- Robot wrist, 800 a year: this part links the first wrist gear to the next housing and bridges the space between the two.
- Datum: the next housing's port face. The gear's own housing, 85 mm across with an 80.1 mm bore, begins 13.5 mm outside it and turns past this part.
- Port: bore 77 mm, 14 mm deep, 76 mm over the last 4.5 mm for an O-ring. Sixteen M3 × 8 countersunk screws enter radially 4.4 mm deep, heads on an 82.5 mm circle; a 3.05 mm notch, midway between two of them, sets the angle.
- Gear output: 60 mm ring, front face 9 mm outside the datum, sixteen M3 threads on a 54 mm circle, and a 3.2 mm pin hole midway between two.
- Cable tube: 15.04 mm nose pressed in on the axis, keyed by a 2 mm pin at 9.3 mm radius, opposite the notch.
- A rubber band, 9 mm wide on an 83 mm seat, seals the turning gap.
- Peak torque 70 N m about the gear's axis; the next gear, square to it, can tilt the part with 70 N m too. It hangs over a metre from the shoulder, so grams count.

The part is seen, carries a modest moment and hangs far out, so it is turned from 6061-T6 and painted white.

The gap between the housings is filled by a collar in one piece with the spigot. It starts 0.5 mm off the port at 85 mm diameter, flush with both neighbours, then steps down to 83 mm for the last 9 mm, where the band sits. It ends 0.5 mm short of the turning housing. Within it, the part's rim of 76.95 mm runs on 1 mm into that housing's bore, 1.6 mm clear all round.

Inside, a 5 mm plate meets the gear's ring 9 mm out, in a pocket of 60.03 mm that centres it. Below the plate the spigot is a tube of 60.5 mm bore, through which the sixteen screws are driven.

The gear's torque puts 70 / (16 × 0.0385) = 114 N on each radial screw, round the axis. The next gear's tilt puts up to 2 × 70 / (16 × 0.0385) = 227 N on one, along the axis. Together the most loaded screw sees √(114² + 227²) = 254 N. About 5.2 mm of an M3 thread engages, 1.7 diameters, which suits aluminium. The holes stay blind by about 1 mm, so nothing leaks past the O-ring at the tip.

The model, in CadQuery:

```python
"""Collared output flange."""

from math import cos, hypot, radians, sin, tan
import cadquery as cq

WRIST_OFFSET = 191  # J5 beside J1
FOREARM_OFFSET = 53  # the forearm beside J1
SEAM = 0.5  # gap between a port and the link that it carries
FIT = 0.015  # radial play of a pilot in a turned bore
MILLED_FIT = 0.05  # radial play in a milled bore
LEAD = 0.5  # lead-in chamfer
PITCH = {2: 0.4, 2.5: 0.45, 3: 0.5, 4: 0.7, 5: 0.8, 6: 1, 12: 1}
CLEARANCE = {2: 2.4, 2.5: 2.9, 3: 3.4, 4: 4.5, 5: 5.5, 6: 6.6, 8: 9}
CAP_HEAD = {2: 3.8, 2.5: 4.5, 3: 5.5, 4: 7, 5: 8.5, 8: 13}
DRILL_POINT = 140


class Port:
    """A bored neck that takes a spigot. A ring of countersunk radial screws holds it, and a rubber band hides them."""

    def __init__(self, radius, band, skin, bore, depth, screw, length, count, row, play=0.025):
        self.radius = radius  # over the band
        self.band = band  # width of the band
        self.skin = skin  # depth of the neck under the band
        self.bore = bore  # radius
        self.depth = depth
        self.screw = screw
        self.length = length
        self.count = count
        self.row = row  # distance of the screws from the end of the neck
        self.play = play  # of the spigot, on the radius: so little that the screws spend their preload on friction, not on closing the neck

    neck = property(lambda p: p.radius - p.skin)
    spigot = property(lambda p: p.bore - p.play)
    land = property(lambda p: p.bore - SEAL_STEP)  # the O-ring seals in this narrower end of the bore, and passes the screw holes untouched
    land_z = property(lambda p: SEAL_LAND - p.depth)
    tip = property(lambda p: p.land - MILLED_FIT)  # the spigot's end, which carries the O-ring
    tip_z = property(lambda p: p.land_z + 0.3)
    screw_z = property(lambda p: -p.row)
    screw_r = property(lambda p: p.neck - 0.1 - p.screw / 20)  # the head lies just under the neck's crown
    angles = property(lambda p: [360 / p.count * (k + 0.5) for k in range(p.count)])


WRIST_PORT = Port(radius=42.5, band=9, skin=1, bore=38.5, depth=14, screw=3, length=8, count=16, row=4.4)
PIN_D, PIN_LENGTH, PIN_Z = 3, 6, -3  # clocking pin of every spigot
PIN_PROUD, PIN_SEAT = 2, 2.98  # its seat is reamed under size
GROOVE_WIDTH = 2
GROOVE_DEPTH = 1.2
GROOVE_LAND = 1.5
SEAL_STEP, SEAL_LAND, SEAL_LEAD = 0.5, 4.5, 30  # the O-ring's land in the bore, and the angle that leads the ring in
SEAL_RAMP = SEAL_STEP / tan(radians(SEAL_LEAD))


class Barrel:
    """A barrel along z, with its mouth at -z and a side port toward +x; the origin lies on the port's axis."""

    def __init__(self, mouth, port_end):
        self.mouth = mouth
        self.port_end = port_end


WRIST_SHELL = Barrel(mouth=60, port_end=64.5)
WRIST_PITCH = WRIST_SHELL.port_end + SEAM + WRIST_SHELL.mouth  # J4 to J6
WRIST_COLLAR = WRIST_OFFSET - FOREARM_OFFSET - WRIST_PITCH  # on the output flange of J4
SET_SCREW_ANGLE = 180
TUBE_PIN = (2, 4)
OUTPUT_SCREWS = 16


class Joint:
    """One size of drive, along the z of its shell."""

    def __init__(self, output, spline, output_screws, sink, plate, tube):
        self.output = output  # the port that its output flange enters
        self.spline = spline  # outer radius, pitch radius and length of its rigid spline
        self.output_screws = output_screws  # radius, size, length: output flange to rigid spline
        self.sink = sink  # of the rigid spline in the output flange
        self.plate = plate  # thickness of the output flange under it
        self.tube = tube  # radius of its seal track, bore, shank and collar

    tube_key = property(lambda j: j.tube[0] + 0.3 + TUBE_PIN[0] / 2)  # radius at which the tube's pin stands


WRIST = Joint(WRIST_PORT, spline=(30, 21.6, 10), output_screws=(27, 3, 10), sink=4.5, plate=5, tube=(8, 6, 7.75, 10))


def polar(r, angle):
    return r * cos(radians(angle)), r * sin(radians(angle))


def radial(r, angles, z):
    """Places on a circle; their z points outward."""
    return [cq.Location(cq.Plane(origin=(*polar(r, a), z), xDir=(0, 0, 1), normal=(*polar(1, a), 0))) for a in angles]


def chamfered(corners):
    """A closed outline (r, z); a third number is the chamfer of that corner."""
    points = []
    for k, (r, z, *size) in enumerate(corners):
        if not size:
            points.append((r, z))
            continue
        for other in (corners[k - 1], corners[(k + 1) % len(corners)]):
            share = size[0] / hypot(other[0] - r, other[1] - z)
            points.append((r + (other[0] - r) * share, z + (other[1] - z) * share))
    return points


def turned(corners):
    return cq.Workplane("XZ").polyline(chamfered(corners)).close().revolve(360, (0, 0), (0, 1))


def drill_tip(d, angle=DRILL_POINT):
    return d / 2 / tan(radians(angle / 2))


def drilled_depth(d, depth):
    return depth + 1.6 * PITCH[d]


def tapped_hole(d, depth):
    """A blind thread below z = 0, with the drilled end beyond it."""
    core, end = (d - PITCH[d]) / 2, drilled_depth(d, depth)
    return turned([(0, 0.5), (d / 2, 0.5), (d / 2, -depth), (core, -depth), (core, -end), (0, -end - drill_tip(2 * core))])


def pin_hole(d, depth):
    """A reamed blind hole below z = 0."""
    core = round(d) / 2 - 0.1
    return turned([(0, 0.5), (d / 2, 0.5), (d / 2, -depth), (core, -depth), (core, -depth - 0.6), (0, -depth - 0.6 - drill_tip(2 * core))])


def spigot_outline(port):
    """A spigot's outside, from its tip up past the O-ring's groove."""
    low, floor = GROOVE_LAND - port.depth, port.land - GROOVE_DEPTH
    return [(port.tip, -port.depth, LEAD), (port.tip, low), (floor, low), (floor, low + GROOVE_WIDTH), (port.tip, low + GROOVE_WIDTH),
            (port.tip, port.tip_z), (port.spigot, port.tip_z + SEAL_RAMP)]


def spigot_thread(port):
    """Depth of the radial threads below the spigot's face."""
    return round(port.spigot - port.screw_r + port.length + 1.6 * PITCH[port.screw], 1)


def spigot_holes(port):
    """Radial threads and the pin's seat."""
    thread = tapped_hole(port.screw, spigot_thread(port)).val()
    seat = pin_hole(PIN_SEAT, PIN_LENGTH - PIN_PROUD).val()
    return [thread.moved(place) for place in radial(port.spigot, port.angles, port.screw_z)] + [
        seat.moved(radial(port.spigot, [0], PIN_Z)[0])]


def output_flange_outline(joint, collar):
    """z runs from the face of the port that the flange enters."""
    port, seat, top = joint.output, SEAM + collar - joint.sink, SEAM + collar + 1
    heads, hole = joint.output_screws[0] + CAP_HEAD[joint.output_screws[1]] / 2 + 0.5, joint.tube[0] - 0.5
    sleeve = [(port.spigot, SEAM), (port.radius, SEAM, 0.2), (port.radius, collar - port.band), (port.neck, collar - port.band), (port.neck, collar), (port.spigot, collar)]
    return [(heads, -port.depth, LEAD), *spigot_outline(port), *sleeve, (port.spigot, top, LEAD), (joint.spline[0] + FIT, top, LEAD),
            (joint.spline[0] + FIT, seat), (hole, seat, 0.3), (hole, seat - joint.plate), (heads, seat - joint.plate)]


def output_pin(joint):
    """Where a pin clocks the output flange on the rigid spline, between two screws."""
    return polar(joint.output_screws[0], 180 / OUTPUT_SCREWS)


def tube_pin(joint):
    return polar(joint.tube_key, SET_SCREW_ANGLE)


joint = WRIST
collar = WRIST_COLLAR

part = (
    turned(output_flange_outline(joint, collar))
    .copyWorkplane(cq.Workplane("XY", origin=(0, 0, SEAM + collar - joint.sink)))
    .polarArray(joint.output_screws[0], 0, 360, OUTPUT_SCREWS)
    .circle(CLEARANCE[joint.output_screws[1]] / 2)
    .cutBlind(-joint.plate)
    .pushPoints([output_pin(joint)])
    .circle(PIN_SEAT / 2)
    .cutBlind(-joint.plate)
    .pushPoints([tube_pin(joint)])
    .circle((TUBE_PIN[0] - PIN_D + PIN_SEAT) / 2)
    .cutBlind(-joint.plate)
)
for hole in spigot_holes(joint.output):
    part = part.cut(cq.Workplane(obj=hole))

result = part
```
